- Lid for the open-topped box at the front of a toy vehicle; the box holds the radio aerial. Datum: top rim of the box, mid-plane, rear axle (y forward); mm.
- Box: x ±44.5, y 108.3 to 126.5, walls 2. Near each end it has a bay 5.6 deep, reaching out to x ±42.5.
- Two countersunk M3 × 35 screws at x ±13, y 114.5 pass down through lid and box. The thread they need starts 21.2 below the rim and is 4 long.
- A removable hood ends at y 108, so nothing may stand out to the rear.
- Up to 25 high; a hand may lean on it with 40 N.
- Must pass radio waves.
- Its own colour; printers lay one at a time.
- 50 a year.

PLA lets the 2.4 GHz signal through, and a separate white print gives the colour break. The lid has a raised crest on top and keys below, so neither face lies flat on a printer bed. It is printed standing on its straight rear edge.

The plate is 4 mm thick and spans only 14 mm between the box's front and rear walls, so a leaning hand hardly bends it. It overhangs the box by 0.5 mm at the front and ends, which hides small differences between the prints. The rear edge is flush, to leave the hood free.

The screws alone would leave the lid loose by their hole clearance. Two keys, 3 mm wide and 1.6 mm deep, drop into the end bays with 0.2 mm of play and line it up. Their sloped ends guide it in.

The crest is 51 mm wide and adds 3.6 mm. The screw heads sink into it, and 35 − 7.6 − 21.2 leaves 6.2 mm of screw below the box, enough to fill the thread.

The model, in CadQuery:

```python
"""Front cover. Its origin lies in its underside, over the rear axle."""

import cadquery as cq

PUSH_FIT = 0.2
WALL = 2
HOOD_FRONT = 108
BLOCK_HALF = 44.5
BLOCK_REAR, BLOCK_FRONT = HOOD_FRONT + 0.3, 126.5
BLOCK_L = BLOCK_FRONT - BLOCK_REAR
BLOCK_SCREW_X, BLOCK_SCREW_Y = 13, 114.5
COVER_T, COVER_BEVEL, COVER_OVER = 4, 1.5, 0.5
CREST_HALF, CREST_L, CREST_H, CREST_BEVEL = 25.5, 13, 3.6, 1
KEY_X, KEY_W, KEY_H = BLOCK_HALF - WALL - PUSH_FIT, 3, 1.6
M3_CLEAR = 3.4
M3_SINK = 6.72  # ISO 10642
SIDES = (-1, 1)

BLOCK_SCREWS = [(s * BLOCK_SCREW_X, BLOCK_SCREW_Y) for s in SIDES]

cover = (
    cq.Workplane("XY", origin=(0, BLOCK_REAR, 0))
    .box(2 * (BLOCK_HALF + COVER_OVER), BLOCK_L + COVER_OVER, COVER_T, centered=(True, False, False))
    .faces(">Z")
    .chamfer(COVER_BEVEL)
)
crest = (
    cq.Workplane("XY", origin=(0, BLOCK_REAR, 0))
    .box(2 * CREST_HALF, CREST_L, COVER_T + CREST_H, centered=(True, False, False))
    .faces(">Z")
    .chamfer(CREST_BEVEL)
)
cover = cover.union(crest)

# keys that drop into the block
near, far = BLOCK_REAR + WALL + PUSH_FIT, BLOCK_FRONT - WALL - PUSH_FIT
for s in SIDES:
    key = (
        cq.Workplane("YZ", origin=(s * (KEY_X - KEY_W / 2), 0, 0))
        .polyline([(near, 0), (near + KEY_H, -KEY_H), (far - KEY_H, -KEY_H), (far, 0)])
        .close()
        .extrude(KEY_W / 2, both=True)
    )
    cover = cover.union(key)

# screw holes
result = (
    cover.faces(">Z")
    .workplane(origin=(0, 0, 0))
    .pushPoints(BLOCK_SCREWS)
    .cskHole(M3_CLEAR, M3_SINK, 90)
)
```
